The single wheel of a barrow turns on two ball bearings of 16 mm bore, centred 30.5 mm either side of the wheel's middle, which is the datum. Its hub is 75 mm long, with a loose 20 mm spacer at each end. Outside these stand two fork arms, 22 mm thick and centred 69 mm from the datum, with 16.5 mm holes. The axle joins all this and must pull out by hand once an R-clip of 3.2 mm wire is taken off. Kerbs load the wheel with 1,400 N. Water and mud reach it; 8,000 a year.

The bearings fix the diameter, so I check strength afterwards. Each arm pushes with 700 N, 38.5 mm outside the nearer bearing: 27 N m on a 397 mm³ modulus is 68 MPa, which is low for C45.

The fit matters more. The bar is ground to 15.93 mm; 8 micrometres of zinc bring it to about 15.95, which still slides through a 16 mm bore.

The clip holes are 3.7 mm, for 3.2 mm wire, and lie 85 mm either side of the middle. The arms' outer faces are at 80 mm, so the axle can float endways by about 3 mm either way. At 186 mm long, it has 8 mm of bar beyond each hole's centre. Chamfers of 1 mm lead it through the spacers and bearings. The bar is sawn, turned at the ends, cross-drilled, ground, tumbled and plated.

CAD program (CadQuery, mm):

```python
"""Axle."""

import cadquery as cq

TUBE = 22
FORK_Y = 69
AXLE_D, AXLE_LENGTH, AXLE_CHAMFER = 15.93, 186, 1
CLIP_HOLE = 3.7
CLIP_WIRE = 3.2
CLIP_Y = FORK_Y + TUBE / 2 + CLIP_WIRE + CLIP_HOLE / 2

clip_holes = (
    cq.Workplane("YZ")
    .pushPoints([(0, -CLIP_Y), (0, CLIP_Y)])
    .circle(CLIP_HOLE / 2)
    .extrude(AXLE_D, both=True)
)

axle = (
    cq.Workplane("XY")
    .cylinder(AXLE_LENGTH, AXLE_D / 2)
    .edges("%CIRCLE")
    .chamfer(AXLE_CHAMFER)
    .cut(clip_holes)
)

result = axle
```
